- Seals the fixed wall of a small hydraulic rotary actuator against rotor, bore and both end plates.
- The space to close is 20.05 mm from hub to bore and 25 mm from plate to plate.
- The wall has a groove all round, 2.5 mm wide. Its floor lies 1.8 mm from bore and end plates and 1.85 mm from the hub. The wall itself runs 0.1 mm clear of bore and plates and 0.15 mm clear of the hub.
- Oil at up to 16 MPa, from either side in turn.
- The rotor hub, 29.9 mm across, slides under one edge at 90°/s; the other three edges stand still.
- It must go on over the wall in one piece.
- Needed: 12 a year, plus spares made with ordinary workshop machines.

A closed rectangular frame has no joint to leak. I mill it from 2 mm polyurethane sheet, which stretches over the wall and resists being pushed into the gaps of 0.1 mm, and 0.15 mm at the hub. A mould would not pay for a dozen a year.

The frame measures 20.4 × 25.4 mm outside, 0.2 mm more than the space on each edge but the hub's, where it is 0.15 mm. In a groove that leaves 1.8 mm, its 2 mm section is squeezed by 10%. At the hub, where 1.85 mm is left, it is squeezed by 7.5%, still enough to close the gap until the oil presses it home. The groove is 0.5 mm wider than the frame, so oil can enter on the pressure side and press the seal against the other flank, whichever way the load acts.

The outside corners stay square to fill the chamber's corners. Inside, 0.8 mm rounds back them up and press them outward.

CAD program (FreeCAD, mm):

```python
"""Yaw barrier seal."""

import FreeCAD as App
import Part
from FreeCAD import Vector

bore = 70
hub = 30
width = 25
seal = 2  # square section of the frames that seal vane and barrier
SEAL_SQUEEZE = 0.1
groove_depth = (1 - SEAL_SQUEEZE) * seal  # from the face that the seal presses on

foot = hub / 2


def block(size_x, size_y):
    middle = (bore / 2 + foot) / 2
    return Part.makeBox(size_x, size_y, seal, Vector(middle - size_x / 2, -size_y / 2, 0))


# A frame from x = foot to the bore and from plate to plate, larger all round by its squeeze.
window = (bore / 2 - foot - 2 * groove_depth, width - 2 * groove_depth)
frame = block(*[size + 2 * seal for size in window])
opening = block(*window)

# The rounds in the window press the frame's sharp corners into the chamber's.
corners = [e for e in opening.Edges if e.BoundBox.ZLength > seal / 2]
opening = opening.makeFillet(0.4 * seal, corners)

result = frame.cut(opening)
Part.show(result)
```
